A wheeled steel tank rolls on two rear wheels that share one fixed axle. This part joins the axle to the tank, one on each side.

1. Tank: upright, 190 mm outside radius, wall 1.2 mm. Below 137 mm from the floor the wall turns in on a 70 mm knuckle, whose centre circle has a radius of 120 mm. The lowest point is at 58 mm.
2. Axle: 12 mm steel bar, level, 170 mm behind the tank's axis and 70 mm above the floor. It doesn't turn.
3. A wheel spacer bears on the part's outer face, 131 mm from the tank's middle plane.
4. Load: 280 N upwards from each wheel, doubled over a sill. The thin wall must not dent.
5. Keep at least 45 mm above the floor.
6. Splashes of water-based cleaner.
7. 6,000 a year.

The thin tank wall is the weak neighbour, so the load has to enter it along a line. I make the bracket a flat 3 mm plate of steel DC01, standing on edge against the tank and welded all along it.

The edge follows the knuckle in three arcs, from 69 to 137 mm above the floor, then runs straight up the wall to 165 mm. That gives about 150 mm of seam: 560 N / 150 mm is under 4 N per mm on average, and more towards the ends, because the axle sits behind the seam. The edge is cut to fit at the plate's inner face. At the outer face the round tank falls away by about 3 mm on the upper part, which leaves a groove for the weld.

The axle hole is 12.2 mm, with at least 8 mm of plate around it. The axle is welded in at the plate's inner face, so it can't turn and the spacer's seat stays flat. Bearing pressure is 560 / (12 x 3) = 16 MPa. The underside is 55 mm above the floor.

Laser cutting makes the curved edge directly, and the part needs no bend. Powder coating follows the welding.

The model, in build123d:

```python
"""Axle bracket. The origin is on the axle's centre line; x runs to the rear, y up and z along the axle."""

from itertools import pairwise
from math import sqrt
from build123d import *

TANK_R = 190
KNUCKLE = 70
TANK_LOW = 58
LOW_CROWN = 900
KNEE_Z = TANK_LOW + LOW_CROWN - sqrt((LOW_CROWN - KNUCKLE) ** 2 - (TANK_R - KNUCKLE) ** 2)
WELD_PLAY = 0.2
CASTOR_H = 100
LEG_T = 3
LEG_Z = CASTOR_H + LEG_T
WHEEL_D = 140
AXLE_D = 12
AXLE_Y = 170
BRACKET_X, BRACKET_T, BRACKET_TOP, BRACKET_ARCS = 128, 3, 165, (69, 77, 100, KNEE_Z)


def knuckle_at(side, low=LEG_Z, high=KNEE_Z):
    """Three points (out, z) up the tank's lower knuckle, in a plane so far beside its axis."""
    return [(sqrt((TANK_R - KNUCKLE + sqrt(KNUCKLE**2 - (KNEE_Z - z) ** 2)) ** 2 - side**2), z) for z in (low, (low + high) / 2, high)]


arcs = [[(y - AXLE_Y, z - WHEEL_D / 2) for y, z in knuckle_at(BRACKET_X, *span)] for span in pairwise(BRACKET_ARCS)]
toe, top, y = arcs[0][0], BRACKET_TOP - WHEEL_D / 2, arcs[-1][2][0]
with BuildPart() as bracket:
    with BuildSketch() as plate:
        with BuildLine():
            for arc in arcs:
                ThreePointArc(*arc)
            Polyline(arcs[-1][2], (y, top), (y + 5, top), (22, -15), (-13, -15), (toe[0], toe[1] - 5), toe)
        make_face()
        fillet(plate.vertices().group_by(Axis.Y)[0], 10)
        Circle((AXLE_D + WELD_PLAY) / 2, mode=Mode.SUBTRACT)
    extrude(amount=BRACKET_T)

result = bracket.part
```
